This is the crosspiece of a nozzle carrier on a crop-spraying drone: one stem comes down into it, two nozzle forks leave it below.

Measure heights from the stem's lower end. The stem is a box, 25 mm wide and 15 mm deep, with holes for 3.5 mm screws in its back wall at 5 and 17 mm. The forks hang 110 mm to either side. Each is 24 mm wide and 15 mm deep, its top at 19 mm, with screw holes at 3 and 13 mm. The backs of all three lie in one plane, and their screws are driven from the front.

A nozzle may take a 50 N knock from front or back, 175 mm below the datum. Mist and fertiliser all season; keep it light, since it hangs from a flying arm. 40,000 a year.

Three members meet in one plane, so the beam is a channel with a flat floor on which all three backs lie. It is open at the front, where the members and their screws go in. PA6-GF30 stands fertiliser, is light, and takes thread-forming screws without inserts.

The channel is 258 mm long and 21 mm deep with 3 mm walls. Notches 25.6 mm wide let the stem in from above and the forks from below. Ribs 14 mm either side of each centre line stand 0.5 mm clear of the stem and 1 mm clear of the forks: they catch a member that works loose, but the screws keep it upright. The channel's upper edge falls by 2.5 mm toward each end, which leaves about 0.5 mm over each fork's outer top corner. A fall of 3 mm would bring the wall within 0.05 mm of it, too little for two mouldings.

A knock puts about 9.2 N m on a fork's joint. The fork bears over some 22 mm of height, so its more loaded screw sees roughly 500 N. Bosses behind the floor give each screw about 11 mm of thread; their pull-out strength needs a test. An open channel also twists more easily than a tube, though it leaves the mould without a slide. Left plain, it would be too weak in twist: between stem and fork its torsion constant would be about 540 mm⁴, so the knock's 9.3 N m would shear it at some 52 MPa and turn the fork by up to 38 degrees. Moist PA6-GF30 shears at roughly 60 MPa, and sharp inner corners would use up that margin. So a zigzag of 2 mm ribs at about 45 degrees, with a cross rib at each end, stands from floor to rim over 64 mm between the stem's ribs and each fork's, and its cells have 1 mm radii round their floors. A slanting rib takes 9.3 / √2 = 6.6 N m in bending. Its own section of 2 x 18 mm has a modulus of 108 mm³, so without any help from the floor its edge sees 61 MPa, and the moist plastic breaks at about 100. The fork then turns by less than 10 degrees: about 5 in the zigzag and 4 beside it.

At each notch one wall is missing: at a fork a 3 mm floor would leave a torsion constant of about 390 mm⁴ and a shear of 72 MPa, more than the plastic bears. So the floor is 5 mm thick there, with the 2 mm added at its back, over 25 mm either side of each centre line or to the beam's end. That gives about 1,200 mm⁴, and 9,300 x 5 / 1,200 is some 40 MPa. Outside the zigzag the corners at the floor get only 0.4 mm radii, which are cut in the mould and not drawn: larger ones would lift the members' backs off the floor. The ribs add about 14 g and the thicker floor 8 g, and neither needs a slide. The small radii raise the shear locally, so a moulded beam must still take the knock.

CAD program (CadQuery, mm):

```python
"""Carrier beam. The stem's lower end, from which the brief measures heights, lies at z = -233; the front is +y."""

import cadquery as cq

DRAFT = 1.5  # castings and mouldings
STEM_W = 25
STEM_T = 15
CARRIER_Z = -222
FORK_X = 110
SIDES = (1, -1)

PILOT = 2.85
# x, and height from CARRIER_Z
STEM_SCREWS = [(0, 6), (0, -6)]
FORK_SCREWS = [(side * FORK_X, z) for side in SIDES for z in (2, -8)]
CARRIER_T = STEM_T / 2 + 3
WALL = 3
ZIGZAG = [(24, -9), (24, 12), (45, -9), (65, 11.1), (86, -9), (86, 10.6)]  # where the ribs' middles meet; each three in a row enclose a cell
FORK_BACK = [(85, -10.5), (88, -13.5), (128.5, -13.5), (128.5, 11), (85, 12)]  # the thicker floor behind a fork

reach, floor = FORK_X + 19, -STEM_T / 2
screws = STEM_SCREWS + FORK_SCREWS


def level(y):
    """A workplane at y, facing the back, with its origin at CARRIER_Z."""
    return cq.Workplane("XZ", origin=(0, y, CARRIER_Z))


def mirrored(points, side):
    return [(side * x, z) for x, z in points]


# The channel's outline: a long body with a deeper part at the stem and at each fork
BODY = [(-reach, -11), (reach, -11), (reach, 11.5), (30, 14), (-30, 14), (-reach, 11.5)]
STEM_PART = [(-22, -15), (22, -15), (32.5, -1), (-32.5, -1)]
FORK_PART = [(FORK_X - 22, -14), (reach, -14), (reach, -2), (FORK_X - 34, -2)]
parts = [BODY, STEM_PART, *[mirrored(FORK_PART, side) for side in SIDES]]

# A moulded section along y, open toward +y
beam = cq.Workplane("XZ")
hollow = cq.Workplane("XZ")
for points in parts:
    # A pad to each side of a parting plane
    for side in SIDES:
        beam = beam.union(level(0).polyline(points).close().extrude(side * CARRIER_T, taper=1))
    hollow = hollow.union(
        level(CARRIER_T).polyline(points).close().offset2D(-WALL, "intersection").extrude(CARRIER_T - floor, taper=1)
    )
beam = beam.cut(hollow)

# The zigzag is what the cells leave of a solid block; other corners at the floor get 0.4 mm radii in the mould
beam = beam.union(
    level(CARRIER_T)
    .workplane(offset=CARRIER_T - floor + 1)
    .pushPoints([(side * FORK_X / 2, 0.9) for side in SIDES])
    .rect(64, 21.8)
    .extrude(-(CARRIER_T - floor + 1), taper=0.5)
)
for side in SIDES:
    for k in range(len(ZIGZAG) - 2):
        cell = (
            level(CARRIER_T)
            .polyline(mirrored(ZIGZAG[k:k + 3], side))
            .close()
            .offset2D(-3)
            .offset2D(2)  # leaves half a 2 mm rib, and rounds the corners
            .extrude(CARRIER_T - floor, taper=0.5)
            .faces("<Y")
            .edges()
            .fillet(1)
        )
        beam = beam.cut(cell)

# 5 mm of floor where a notch takes a wall
beam = beam.union(level(floor - 2).center(0, 1.5).rect(50, 24).extrude(3, taper=DRAFT))
for side in SIDES:
    beam = beam.union(level(floor - 2).polyline(mirrored(FORK_BACK, side)).close().extrude(3, taper=DRAFT))

# Ribs beside the notches, then the notches for the stem and the forks
beam = beam.union(
    level(floor - 1)
    .pushPoints([(x + side * 14, 0) for x in (-FORK_X, 0, FORK_X) for side in SIDES])
    .rect(2, 22)
    .extrude(floor - 1 - 6, taper=0.5)
)
beam = beam.cut(
    level(CARRIER_T)
    .pushPoints([(0, 13), (FORK_X, -13), (-FORK_X, -13)])
    .rect(STEM_W + 0.6, 14)
    .extrude(CARRIER_T - floor, taper=0.5)
)

# Screw bosses and their pilot holes
beam = beam.union(level(floor - 2).pushPoints(screws).circle(7.5 / 2).extrude(11, taper=DRAFT))
beam = beam.cut(level(floor + 1).pushPoints(screws).circle(PILOT / 2).extrude(15, taper=0.5))

result = beam
```
